The front half of a robot's flared skirt hides its frame from base to knee and has to look smooth from close by. Heights are from the floor. At 256 mm it stands on a bonded floor panel, 518 mm wide and up to 196 mm deep in front of the side seams; a lidar looks out below, so nothing may hang under 253 mm. At the top it enters a bonded trim that laps it by 3 mm. That trim's lower edge runs from 559 mm at the middle to about 650 mm at the flanks, where the body is 205 mm wide. A back half meets it at the sides. A pad 120 mm wide and 50 high, centred at 430 mm, carries it from inside. People will lean a hand on it; 100 are made a year.

This is a large, thin, double-curved shell in a small series, and only its outside is seen. I vacuum form it from ABS sheet into a hollow tool, so that the visible side, on which the trim is bonded, is the exact one. The wall comes out at 2.5 mm on average; a crest comes up to 1 mm thinner, so about 1.5 mm, and the adhesive on the pad fills the difference.

The tool has to release the piece straight back. The skirt therefore parts at its widest line, and its surface leaves the seam with draft: 3 degrees in a level section, which the flare brings down to 2.6 degrees against the pull. That is enough in a hollow tool, since the sheet shrinks away from its walls. The edge stops 0.15 mm short of the seam plane.

A router trims the rest. The lower edge is level at 256.1 mm, which leaves 0.1 mm for the bond to the floor panel and keeps the lidar's view free. The upper edge follows the trim 3 mm above its lower border, from 562 mm in the middle upward, with its corners rounded to 26 mm. There are no holes: the pad and the trim hold the skirt without a screw in sight.

The part in FreeCAD (millimetres):

```python
"""Skirt front."""

import math
import FreeCAD as App
import Part
from FreeCAD import Vector

FRONT = -1
LOBED_PLAN = [(0, -197), (40, -199), (80, -206), (114, -211), (150, -200), (198, -181), (247, -150), (277, -103), (291, -51), (296, 0),
              (288, 52), (261, 101), (224, 146), (190, 187), (159, 226), (125, 260), (88, 286), (46, 301), (0, 305)]
DRESS_ROWS = ((195, 275, -193, 279, 2, 1), (213, 272, -191, 275, 2, 1), (253, 260, -184, 261, 2, 1), (304, 233, -167, 231, 2, 0.95), (380, 192, -139, 184, 2, 0.85),
              (456, 152, -114, 137, 2, 0.7), (532, 119, -91, 98, 2, 0.4), (573, 108, -83, 84, 2.1, 0.2), (620, 102, -79, 78, 2.1, 0.05), (680, 104, -80, 80, 2.1),
              (722, 111, -83, 85, 2.1), (772, 121, -87, 92, 2.1), (823, 132, -91, 99), (873, 139, -93, 104), (923, 142, -93, 105), (961, 140, -89, 101),
              (990, 133, -83, 93), (1020, 121, -78, 83), (1035, 114, -75, 77))
SEAM_DRAFT = 3
SEAM_GAP = 0.6
BOND = 0.1
BODY_WALL = 2.5
HEM_Z = 253
PANEL_T = 3
KNEE_LOWER = [(16, 559), (62, 623), (86, 646), (130, 658)]
KNEE_RADIUS = 26
KNEE_LAP = 3


def whole(half):
    """A symmetric outline from its right half."""
    return [*half, *((-x, y) for x, y in reversed(half) if x)]


def polar(radius, angle):
    return radius * math.cos(math.radians(angle)), radius * math.sin(math.radians(angle))


def evenly(rows, count):
    """Rows at even steps, on curves that pass through the given ones without overshoot."""
    rows = [(*row, *(2, 0, 0)[len(row) - 4:]) for row in rows]
    steps = [math.hypot(b[0] - a[0], max(abs(v - u) for u, v in zip(a[1:4], b[1:4]))) for a, b in zip(rows, rows[1:])]
    rates = [[(v - u) / h for u, v in zip(a, b)] for a, b, h in zip(rows, rows[1:], steps)]
    slopes = [rates[0], *([2 * p * q / (p + q) if p * q > 0 else 0 for p, q in zip(a, b)] for a, b in zip(rates, rates[1:])), rates[-1]]
    out = []
    for i in range(count):
        s, k = i * sum(steps) / (count - 1), 0
        while k < len(steps) - 1 and s > steps[k]:
            s, k = s - steps[k], k + 1
        t, h = s / steps[k], steps[k]
        out.append([(1 + 2 * t) * (1 - t) ** 2 * a + t * (1 - t) ** 2 * h * p + t * t * (3 - 2 * t) * b + t * t * (t - 1) * h * q
                    for a, b, p, q in zip(rows[k], rows[k + 1], slopes[k], slopes[k + 1])])
    return out


def level(count, draft, z, half, front, back, fullness, lobed, centre):
    """Points along the front half of one section, from the left seam to the right one."""
    plan = whole([point for point in LOBED_PLAN if point[1] <= 0][::-1])
    points = []
    for k in range(count):
        u, v = polar(1, 180 * k / (count - 1))
        reach = (abs(u) ** fullness + abs(v) ** fullness) ** (-1 / fullness)
        u, v = u * reach, v * reach
        if lobed:
            u, v = u + lobed * (plan[k][0] / plan[0][0] - u), v + lobed * (plan[k][1] / plan[count // 2][1] - v)
        points.append(Vector(centre + u * (half - math.tan(math.radians(draft)) * abs(front * v) * (1 - abs(v))), front * v, z))
    return points


def spline(points, ways):
    """The cubic spline through points at parameters 0, 1, 2..., with the given derivatives at its ends."""
    count = len(points)
    poles = [points[0], points[0] + ways[0] * (1 / 3), *points[1:-1], points[-1] - ways[1] * (1 / 3), points[-1]]
    for _ in range(60):  # each sweep brings the inner poles closer to their solution
        for k in range(1, count - 1):
            before = 1 / 4 if k == 1 else 1 / 6
            after = 1 / 4 if k == count - 2 else 1 / 6
            poles[k + 1] = (points[k] - poles[k] * before - poles[k + 2] * after) * (1 / (1 - before - after))
    curve = Part.BSplineCurve()
    curve.buildFromPolesMultsKnots(poles, [4, *[1] * (count - 2), 4], [float(k) for k in range(count)], False, 3)
    return curve


def contours(rows, depth):
    """Half sections from the lowest to the highest, so far under the surface. The dress leaves its seam with draft."""
    count = len(LOBED_PLAN)
    even = evenly(rows, 2 * len(rows))
    upright = [(b[0] - a[0]) / math.dist(a[:2], b[:2]) for a, b in zip([even[0], *even], [*even[1:], even[-1]])]
    drafts = [SEAM_DRAFT * min(max(0.6 / share, 1), 8) for share in upright]
    levels = [level(count, draft, *row) for draft, row in zip(drafts, even)]
    curves = []
    for i, (draft, points) in enumerate(zip(drafts, levels)):
        below, above, moved = levels[max(i - 1, 0)], levels[min(i + 1, len(levels) - 1)], []
        for k, point in enumerate(points):
            along = points[k + 1] - points[k - 1] if 0 < k < count - 1 else Vector(0, -FRONT if k else FRONT, 0)
            normal = along.cross(above[k] - below[k]).normalize() * FRONT
            if i in (0, len(levels) - 1):  # the ends stay flat
                normal = Vector(normal.x, normal.y, 0) * (1 / (1 - normal.z ** 2))
            moved.append(point - normal * depth)
        forward, inward = polar(1, draft)
        ways = [Vector(-inward, FRONT * forward, 0) * abs(moved[1].y), Vector(-inward, -FRONT * forward, 0) * abs(moved[-2].y)]
        curves.append(spline(moved, ways))
    return curves


def half_shell(rows, outer, inner):
    """The front half of the wall between two depths under the surface."""
    wires = []
    for a, b in zip(contours(rows, outer), contours(rows, inner)):
        wires.append(Part.Wire([a.toShape(), Part.LineSegment(a.EndPoint, b.EndPoint).toShape(),
                                b.toShape(), Part.LineSegment(b.StartPoint, a.StartPoint).toShape()]))
    return Part.makeLoft(wires, True, False, False, 8)


def raised(edge, by):
    return [(x, z + by) for x, z in edge]


def shell_outline():
    """What the router leaves of a formed half, as seen from the front."""
    upper = raised(KNEE_LOWER, KNEE_LAP)
    start = FRONT * SEAM_GAP / 4
    points = [Vector(x, start, z) for x, z in whole([(420, HEM_Z + PANEL_T + BOND), *reversed(upper)])]
    block = Part.Face(Part.makePolygon([*points, points[0]])).extrude(Vector(0, FRONT * 400 - start, 0))
    corners = [e for e in block.Edges
               if any(math.hypot(abs(e.CenterOfMass.x) - x, e.CenterOfMass.z - z) < 0.01 for x, z in upper[:-1])]
    return block.makeFillet(KNEE_RADIUS, corners)


result = half_shell(DRESS_ROWS, 0, BODY_WALL).common(shell_outline())
Part.show(result)
```
